Between the two sections of a double gear pump stand two plates; this is the front one. It closes the front section and houses half of the sleeve that drives the rear. Take z = 0 on the front body's face, x to the suction side, y up from the middle of the stack.

- The sleeve is 25 across and 24 long, turns about y = 16, and has its middle at z = 22.5, where the other plate begins. This plate must stop it moving forward.
- A 17.6 splined shaft enters the sleeve from the front.
- Four M10 bolts pass at x = ±31, y = ±31, each clamping with up to 34 kN.
- From the body, 6 mm dowels stand 8 proud at x = 13, y = ±43.5. At the other plate, 16 long dowels are held here at x = -7, y = ±45.
- A 2 x 2 rubber ring seals the plate joint, 23.5 in radius about y = ±16.

Oil presses on the front face with up to 52 kN. Yearly need: 3,000.

The sleeve's middle sets the thickness at 22.5, so that each plate houses half of it. A pocket 28 across and 12.5 deep leaves 1.5 round the sleeve and half a millimetre at its end. The 10 mm floor has a 19 hole: the 17.6 shaft passes and the 25 sleeve can't.

The outline is plain and needs only 2° of draft, so I have it gravity die cast in A356 and heat treated to T6, then face, bore and ream it. It is largest at the body's side and tapers towards the other plate.

The body's dowels slide into 6.05 holes that go right through. At the joint face the holes are blind and 5.98, to hold their dowels. A groove 3 wide and 1.6 deep on that face squeezes the ring by 20%. Bolt holes are 11.

The model, in CadQuery:

```python
"""Front plate."""

import math
import cadquery as cq

OFFSET = 16  # half the centre distance
DRIVE = (0, OFFSET)
BOLT_PITCH, LOBE_R = 62, 10.5
CROWN_TOP, CROWN_R, CREASE_R = 52, 48, 3
BOLTS = [(x * BOLT_PITCH / 2, y * BOLT_PITCH / 2) for x, y in ((1, 1), (-1, 1), (-1, -1), (1, -1))]
DRAFT, PROUD = 2, 0.3  # castings stand a little proud of the bodies at their parting line
BOLT_HOLE = 11
DOWELS = [(13, 43.5), (13, -43.5)]  # off centre, so that a body can't be fitted with its ports swapped
PLATE_DOWELS = [(-7, 45), (-7, -45)]  # between the two plates, where no turned body's dowels fall
DOWEL_DRILL = 5.8
DOWEL_REAMED = 9
DOWEL_DRILLED = 10
DOWEL_PRESS, DOWEL_SLIP = 5.98, 6.05  # each dowel is tight in one piece and slides in the other
DRILL_POINT = 140
RING_R = 23.5
RING_GROOVE_W = 3
RING_GROOVE_DEPTH = 1.6
SHAFT_HOLE = 19
PLATE_T, PLATE_CHAMFER = 22.5, 0.8
COUPLING_POCKET_D, COUPLING_POCKET_DEPTH = 28, 12.5


def point_length(d, angle=DRILL_POINT):
    return d / 2 / math.tan(math.radians(angle / 2))


def dowel_hole(d):
    """A reamed hole down from z = 0, with the drilled hole and its point below."""
    return (
        cq.Workplane("XZ")
        .polyline([(0, 0), (d / 2, 0), (d / 2, -DOWEL_REAMED), (DOWEL_DRILL / 2, -DOWEL_REAMED),
                   (DOWEL_DRILL / 2, -DOWEL_DRILLED), (0, -DOWEL_DRILLED - point_length(DOWEL_DRILL))])
        .close()
        .revolve(360, (0, 0, 0), (0, 1, 0))
    )


def outline(grow=0):
    """The section that all housings share: four bolt lobes, flat sides, a crown above and below."""
    bolt = BOLT_PITCH / 2
    crown_y = CROWN_TOP - CROWN_R
    side = bolt + LOBE_R + grow

    # centre of the crease, which touches both the crown and the lobe
    to_crown, to_lobe = CROWN_R + CREASE_R, LOBE_R + CREASE_R
    d = math.hypot(bolt, bolt - crown_y)
    angle = math.atan2(bolt - crown_y, bolt) + math.acos(
        (d**2 + to_crown**2 - to_lobe**2) / (2 * d * to_crown))
    crease_x = to_crown * math.cos(angle)
    crease_y = crown_y + to_crown * math.sin(angle)

    # ends of the crease
    k = (CROWN_R + grow) / to_crown
    crown_end = (k * crease_x, crown_y + k * (crease_y - crown_y))
    k = (LOBE_R + grow) / to_lobe
    lobe_end = (bolt + k * (crease_x - bolt), bolt + k * (crease_y - bolt))

    arcs = [lobe_end, crown_end, (-crown_end[0], crown_end[1]), (-lobe_end[0], lobe_end[1]), (-side, bolt)]
    sketch = cq.Workplane("XY").moveTo(side, -bolt)
    for sign in (1, -1):
        sketch = sketch.lineTo(sign * side, sign * bolt)
        for x, y in arcs:
            sketch = sketch.tangentArcPoint((sign * x, sign * y), relative=False)
    return sketch.close()


def ring(width, depth):
    """The oval of a body seal or of its groove, down from z = 0."""
    outer, inner = 2 * RING_R + width, 2 * RING_R - width
    return (
        cq.Workplane("XY").slot2D(2 * OFFSET + outer, outer, 90).extrude(-depth)
        .cut(cq.Workplane("XY").slot2D(2 * OFFSET + inner, inner, 90).extrude(-depth))
    )


def plate_casting():
    """A plate as cast: z = 0 lies on its body, and it tapers towards the other plate."""
    return outline(PROUD).extrude(PLATE_T, taper=DRAFT)


def make_plate(shaft, joint_dowel):
    plate = (
        plate_casting()
        .faces(">Z").edges().chamfer(PLATE_CHAMFER)
        .copyWorkplane(cq.Workplane("XY", origin=(0, 0, PLATE_T)))
        .pushPoints([shaft]).cboreHole(SHAFT_HOLE, COUPLING_POCKET_D, COUPLING_POCKET_DEPTH)
        .pushPoints(BOLTS).hole(BOLT_HOLE)
        .pushPoints(DOWELS).hole(DOWEL_SLIP)
    )
    for x, y in PLATE_DOWELS:
        plate = plate.cut(dowel_hole(joint_dowel).translate((x, y, PLATE_T)))
    return plate


plate = make_plate(DRIVE, DOWEL_PRESS).cut(
    ring(RING_GROOVE_W, RING_GROOVE_DEPTH).translate((0, 0, PLATE_T)))

result = plate
```
